A square ceramic ram slides up and down through the bottom of a measuring machine at 300 mm/s, guided by air bearings just above. Dust and oil mist from the hall must not climb up with it. Design what wipes it.

From the ram's axis: the ram is 80 mm square with 3 mm corner radii. One face carries a scale down its middle, 18 mm wide for the first 4 mm of height, then 12 mm wide up to 6 mm. The scale stops 200 mm above the ram's lower end. With the ram at its highest, the scale's end is 171 mm above the tray's floor, and the ram's own end 29 mm below it. The wiper lies in a plastic tray, 212 × 118 mm inside. The tray's floor has an 86 mm square opening, with a 24 mm wide notch reaching 50 mm out for the scale. It must not scratch the scale or push the ram aside noticeably. 25 a year.

Air bearings give no stiffness to waste, so the wiper must be soft and press equally from all four sides. Felt does that, holds dust in its fibres and does not scratch glass or ceramic.

It is one flat frame, 5 mm thick and 112 mm square, knife-cut from sheet and glued into the tray. It overlaps the tray's opening by 13 mm all round and still lies 6 mm behind the scale's notch.

The inner opening is 77.2 mm. Each side is pressed back 1.4 mm by the ram, about 8% of the frame's 17.4 mm width, which is contact without much drag.

The scale gets a notch 18 mm wide and 45.5 mm from the axis, so the felt touches its top by only 0.5 mm. Small slits stay open beside the scale's narrower upper step.

In the top 166 mm of the ram's travel the scale has left the felt, and with nothing in its place the notch stands open, 18 mm wide and 5.5 mm deep: dust and mist can climb through. So the ram's designer is asked for a filler strip of the scale's section, 200 mm long, glued on from the scale's end down to the ram's own. The felt's notch fits the strip as it fits the scale.

The model, in CadQuery:

```python
"""Wiper."""

import cadquery as cq

SCALE_WIDTH = 18
SCALE_HEIGHT = 6
RAM_SIDE = 80


def rounded(width, height, radius, thickness, at=(0, 0)):
    return (
        cq.Workplane("XY")
        .center(*at)
        .rect(width, height)
        .extrude(thickness)
        .edges("|Z")
        .fillet(radius)
    )


def ram_opening(side, radius, notch, reach, thickness):
    """The hole that the ram passes, notched for its scale."""
    return rounded(side, side, radius, thickness).union(
        rounded(reach, notch, 2, thickness, at=(reach / 2, 0))
    )


def make_wiper():
    """Felt frame that the ram squeezes by a twelfth."""
    frame = rounded(RAM_SIDE + 32, RAM_SIDE + 32, 6, 5)
    return frame.cut(
        ram_opening(RAM_SIDE - 2.8, 2, SCALE_WIDTH, RAM_SIDE / 2 + SCALE_HEIGHT - 0.5, 5)
    )


result = make_wiper()
```
